Sliding arms and pads on a plate lifter are locked by hand with sprung pins, and each pin needs a housing, 1200 a year, in an M20 x 1.5 hole through a wall 8 or more thick whose top, the datum, lies 25 above the tube to be locked. When locked, the pin's 11.9 mm guide reaches from 22 to 16 below the datum, a spring 11.5 across stands 21 high on it, and a knob on the pin's 8 mm stem rests 8 above the datum; the pin must rise 10 and stop there, with its shoulder, which lies 5 below the datum when locked, against the housing. The tube may push the 10 mm nose sideways with 300 N, 27.5 below the datum, in a shop with scale dust.

At 1200 a year this is a bar-turning job: free-cutting steel, from 24 mm hexagon bar, so the spanner flats come with the stock. Thread, seat and both bores are cut in one chucking, which keeps the pin true to the tapped hole.

A 12 mm bore, open below, holds guide and spring. It ends 5 above the seat under a 3 mm roof with an 8.2 hole for the stem. The roof carries the spring and stops the pin after 10 mm.

The pin is held at two places: by the bore's lower end and by the stem hole, 27 higher. A push of 300 N, 5.5 below the bore's end, therefore loads the roof with only 300 × 5.5 / 27 = 61 N, and the pin can tilt by less than half a degree.

The threaded part is 22 long. It surrounds the whole guide when locked, yet ends 3 above the tube, which slides past freely. A 3 mm relief under the hexagon lets it seat flat.

The model, in build123d:

```python
"""Latch body."""

from math import ceil
from build123d import *

M20_FINE = (20, 1.5)
LATCH_AF, LATCH_HEX, LATCH_THREAD = 24, 8, 22
LATCH_PIN = 12
LATCH_ROOF = 5
LATCH_STEM_HOLE = 8.2


def half_section(*points):
    """The outline (r, z) of a turned piece."""
    with BuildSketch(Plane.XZ) as section:
        Polygon(*points, align=None)
    return section.sketch


def hexagon(across_flats, z=0):
    with BuildSketch(Plane.XY.offset(z)) as section:
        RegularPolygon(across_flats / 2, 6, major_radius=False)
    return section.sketch


def ring(outside, bore=0, plane=Plane.XY):
    with BuildSketch(plane) as section:
        Circle(outside / 2)
        if bore:
            Circle(bore / 2, mode=Mode.SUBTRACT)
    return section.sketch


def relief(thread):
    """Diameter and width of the groove in which an outside thread ends, after DIN 76."""
    d, pitch = thread
    return round(d - 1.6 * pitch, 1), max(3, ceil(2 * pitch))


def threaded_end(thread, shoulder, tip):
    """The outline (r, z) of a stud from its shoulder to its tip: relief, thread and chamfer."""
    (neck, width), r, out = relief(thread), thread[0] / 2, 1 if tip > shoulder else -1
    return [(neck / 2, shoulder), (neck / 2, shoulder + out * width), (r, shoulder + out * width), (r, tip - out * (r - neck / 2)), (neck / 2, tip)]


def make_nut(d, across_flats, height):
    r, edge = across_flats / 2, 0.06 * across_flats
    with BuildPart() as nut:
        revolve(half_section((d / 2, 0), (r, 0), (1.2 * r, edge), (1.2 * r, height - edge), (r, height), (d / 2, height)), Axis.Z)
        extrude(hexagon(across_flats + 0.02), height, mode=Mode.INTERSECT)
    return nut.part


with BuildPart() as body:
    add(make_nut(LATCH_STEM_HOLE, LATCH_AF, LATCH_HEX))
    revolve(half_section((0, 0), *threaded_end(M20_FINE, 0, -LATCH_THREAD), (0, -LATCH_THREAD)), Axis.Z)
    extrude(ring(LATCH_PIN, 0, Plane.XY.offset(LATCH_ROOF)), -LATCH_ROOF - LATCH_THREAD, mode=Mode.SUBTRACT)

result = body.part
```
